When the dirty-water tank of a cleaning robot is lowered, its three pipes plug into bulkhead sockets, and this part holds those sockets in line under an opening in the moulded HDPE body. From the middle of the drain socket, x forward, the other two lie 19 mm behind it, one 118 to the right and one 102 to the left. Each has a 48 mm thread, a 56 mm flange above and a nut 55 across flats below. The opening reaches 167 to each side; beyond it the body offers a flat underside with M6 threads at 203 to each side, 41 behind and 17 ahead. Someone pressing the tank home can put 200 N on the middle, and the body grows and shrinks with temperature. Dirty water may drip on it; the quantity is 800 a year.

The sockets have to keep their spacing while the plastic round them moves, so the plate is steel: 5 mm S235, laser-cut with all holes in one pass, and powder-coated against drips.

It bridges 406 mm between screw rows. With 200 N in the middle the bending moment is 20.3 N m. The weakest section, through the drain hole, has 89 − 48.5 = 40.5 mm of width left and sees 120 MPa.

The plate is 89 mm wide, which gives the staggered nuts a full seat. The socket holes are 48.5 mm.

The screw holes are slots 6.6 mm wide that let each M6 screw move 3 mm either way across the robot. HDPE changes by about 1.8 mm over 406 mm in 30 K, so that covers temperature and leaves some for moulding error.

The model, in FreeCAD:

```python
"""Socket plate. x forward, y left, z up; the origin is on the plate's upper face, 81 ahead of the drain socket's middle."""

import FreeCAD as App
import Part
from FreeCAD import Vector

SIDES = (1, -1)  # left, right
UP = Vector(0, 0, 1)
PLATE = 5
CLEAR = {3: 3.4, 4: 4.5, 5: 5.5, 6: 6.6, 8: 9}  # ISO 273, medium
AIR_PIPE = (-100, -118)
SUCTION_PIPE = (-100, 102)
DRAIN = (-81, 0)
SOCKET_D = 48
SOCKET_PLATE_X, SOCKET_SCREWS_X, SOCKET_SCREW_Y = (-138, -49), (-122, -64), 203


def about(half, middle=0):
    return (middle - half, middle + half)


def block(xs, ys, zs, r):
    box = Part.makeBox(xs[1] - xs[0], ys[1] - ys[0], zs[1] - zs[0], Vector(xs[0], ys[0], zs[0]))
    upright = [e for e in box.Edges if e.BoundBox.ZLength > (zs[1] - zs[0]) / 2]
    return box.makeFillet(r, upright)


def bore(d, zs, centres):
    return [Part.makeCylinder(d / 2, zs[1] - zs[0], Vector(x, y, zs[0])) for x, y in centres]


def slots(places, d, travel, depth):
    """Slots along y, in which a screw can move from one end of travel to the other."""
    r = d / 2
    tools = []
    for x, y in places:
        low, high = y + travel[0], y + travel[1]
        a = Vector(x + r, low, -depth)
        b = Vector(x + r, high, -depth)
        c = Vector(x - r, high, -depth)
        e = Vector(x - r, low, -depth)
        wire = Part.Wire([
            Part.LineSegment(a, b).toShape(),
            Part.Arc(b, Vector(x, high + r, -depth), c).toShape(),
            Part.LineSegment(c, e).toShape(),
            Part.Arc(e, Vector(x, low - r, -depth), a).toShape(),
        ])
        tools.append(Part.Face(wire).extrude(UP * (depth + 1)))
    return tools


def pair(x, y):
    return [(x, side * y) for side in SIDES]


part = block(SOCKET_PLATE_X, about(SOCKET_SCREW_Y + 14), (-PLATE, 0), 10)
part = part.cut(bore(SOCKET_D + 0.5, (-PLATE, 0), [AIR_PIPE, SUCTION_PIPE, DRAIN]))
part = part.cut(slots([p for x in SOCKET_SCREWS_X for p in pair(x, SOCKET_SCREW_Y)], CLEAR[6], about(3), PLATE))

result = part
Part.show(result)
```
